A coffee press is sold with a loose scoop to measure ground coffee, 200,000 a year. Filled level, it should hold 20 to 25 ml; it digs into a bag or tin with about 2 N at the bowl, gets washed with the dishes, and should match the press's black parts. It mates with nothing, and it has to cost very little.

The cheapest scoop is one shot of polypropylene from a plain two-plate mould. So everything lies below one flat parting plane at the rim, and the handle's top is level with it, which also makes it easy to strike the coffee off flat.

The bowl is a half ball with a short straight part above it, 46 mm across, 24.5 mm deep and 1.6 mm thick. Its inside radius is 21.4 mm, so it holds 2/3 × π × 21.4³ + π × 21.4² × 1.5 = 22.7 ml. The round inside leaves no corner for grounds to stick in.

The handle is 1.9 mm thick, close to the bowl's wall, so both cool alike. It tapers from 20 mm wide at the bowl to 10.5 mm at its round tip, 82 mm from the bowl's middle. With 2 N at the bowl and the fingers 60 mm away, it sees less than 20 MPa. Its lower edges are rounded to 0.8 mm for the hand.

CAD program (FreeCAD, mm):

```python
"""Scoop."""

import math

import FreeCAD as App
import Part
from FreeCAD import Vector

BOWL_D, BOWL_DEEP, BOWL_T = 46, 24.5, 1.6
SCOOP_L, SCOOP_ROOT_W, SCOOP_TIP_W, SCOOP_T = 82, 20, 10.5, 1.9

r = BOWL_D / 2
tip_r = SCOOP_TIP_W / 2
tip_x = tip_r - SCOOP_L + tip_r * math.cos(math.radians(95))
tip_y = tip_r * math.sin(math.radians(95))


def bowl(radius):
    """Hemisphere with a short straight rim up to z = 0."""
    rim_z = r - BOWL_DEEP
    center = Vector(0, 0, rim_z)
    rim = Part.makeCylinder(radius, -rim_z, center)
    hemisphere = Part.makeSphere(radius, center, Vector(0, 0, 1), -90, 0, 360)
    return rim.fuse(hemisphere).removeSplitter()


tip_start = Vector(tip_x, tip_y, 0)
tip_end = Vector(tip_x, -tip_y, 0)
root_a = Vector(3 - r, -SCOOP_ROOT_W / 2, 0)
root_b = Vector(3 - r, SCOOP_ROOT_W / 2, 0)
outline = Part.Wire([
    Part.Arc(tip_start, Vector(-SCOOP_L, 0, 0), tip_end).toShape(),
    Part.LineSegment(tip_end, root_a).toShape(),
    Part.LineSegment(root_a, root_b).toShape(),
    Part.LineSegment(root_b, tip_start).toShape(),
])
handle = Part.Face(outline).extrude(Vector(0, 0, -SCOOP_T))
bottom_edges = [e for e in handle.Edges if all(v.Z < -SCOOP_T / 2 for v in e.Vertexes)]
handle = handle.makeFillet(0.8, bottom_edges)

result = handle.fuse(bowl(r)).cut(bowl(r - BOWL_T)).removeSplitter()
Part.show(result)
```
